At each end of a gear pump's two gears a floating block carries the journals and seals the gear faces. Datum: gear-side face, midway between the axes at y ±17; z away from the gears, inlet at -x.

- Body: two 40 mm bores joined by a 32 wide waist, 84 long. It holds two blocks and 40 wide gears with 0.1 to 0.3 of float. Outlet oil must pass the waist to the back.
- Gears: 11 teeth, module 3, 20°, working at 24.2°; roots 27.5. Oil trapped between meshing teeth must escape.
- Journals: 21.95, reaching z 21.5, but the drive shaft runs on through the front block; 11 kN each, 13.6 at peaks, up to 2,200 rpm.
- Back: 170 bar outside a seal with its inner edge at R12.8 round each axis and R5.23 between, centred x -6. Inside it is inlet pressure.
- Journal bearings must be flooded with inlet oil.
- 40,000 a year.

Bought composite bushes, 22 x 25 x 20, carry the journals at 25 MPa, so the block itself can be aluminium. I cast it in A356, mill it all over, lap the gear face and tin it for running in.

The length of 21.9 leaves 0.2 of float. The outline is two 39.96 circles with a 6 mm radius at the waist, leaving a channel for outlet oil. Each bush stops on a 1.3 lip of 23 bore, which leaves 2.25 of sealing land inside the tooth roots.

Two recesses 1.5 deep open the trapped pocket, one to each port. The 8 mm land between them matches one base pitch along x: 8.86 x cos 24.2° = 8.1.

Channels 4 wide, in both faces, join the bush ends to the inlet. The back ones pass inside the seal's edge. A 0.8 bevel on the gear-side rim leads outlet oil round the teeth; toward the inlet the edge stays square and seals.

CAD program (OpenSCAD, mm):

```openscad
// Bearing block.

$fn = 192;
eps = 0.01;

CENTRES = 34;
CHAMBER_D = 40;
AXES = [[0, CENTRES / 2], [0, -CENTRES / 2]];
WAIST_W = 32;
BLOCK_D = CHAMBER_D - 0.04;
BLOCK_L = 21.9;
BLOCK_WAIST_R = 6;
BUSH_OD = 25;
LIP_D = 23;
LIP_T = 1.3;
// vents the trapped oil
RELIEF_LAND = 8;
RELIEF_W = 8;
RELIEF_DEPTH = 1.5;
RELIEF_R = 2.5;
// from both ends of each bush to the inlet
DRAIN_W = 4;
DRAIN_DEPTH = 2.5;
DRAIN_Y = 2.5;
DRAINS = [for (axis = AXES) [axis, [-WAIST_W / 2, sign(axis[1]) * DRAIN_Y]]];
BLOCK_BEVEL = 0.8;
BEVEL_FROM = -45;
BEVEL_TO = 135;

// A vee on both sides of z = 0, along the outlet side of each chamber.
module rim_bevels(size) {
    for (side = [0, 1])
        mirror([0, side, 0])
            translate(AXES[0])
                rotate(BEVEL_FROM)
                    rotate_extrude(angle = BEVEL_TO - BEVEL_FROM)
                        translate([CHAMBER_D / 2, 0])
                            circle(size, $fn = 4);
}

module block_outline() {
    offset(r = -BLOCK_WAIST_R)
        offset(delta = BLOCK_WAIST_R)
            for (axis = AXES)
                translate(axis) circle(d = BLOCK_D);
}

module drains() {
    for (drain = DRAINS)
        hull()
            for (end = drain)
                translate(end) circle(d = DRAIN_W);
}

module reliefs() {
    for (side = [-1, 1])
        translate([side * (RELIEF_LAND + WAIST_W / 2) / 2, 0])
            offset(r = RELIEF_R)
                offset(delta = -RELIEF_R)
                    square([WAIST_W / 2, RELIEF_W], center = true);
}

difference() {
    linear_extrude(BLOCK_L) block_outline();

    for (axis = AXES)
        translate(axis) {
            translate([0, 0, -eps])
                cylinder(d = LIP_D, h = BLOCK_L + 2 * eps);
            translate([0, 0, LIP_T])
                cylinder(d = BUSH_OD, h = BLOCK_L - LIP_T + eps);
        }

    translate([0, 0, BLOCK_L - DRAIN_DEPTH])
        linear_extrude(DRAIN_DEPTH + eps) drains();

    translate([0, 0, -eps])
        linear_extrude(RELIEF_DEPTH + eps) {
            drains();
            reliefs();
        }

    rim_bevels(BLOCK_BEVEL);
}
```
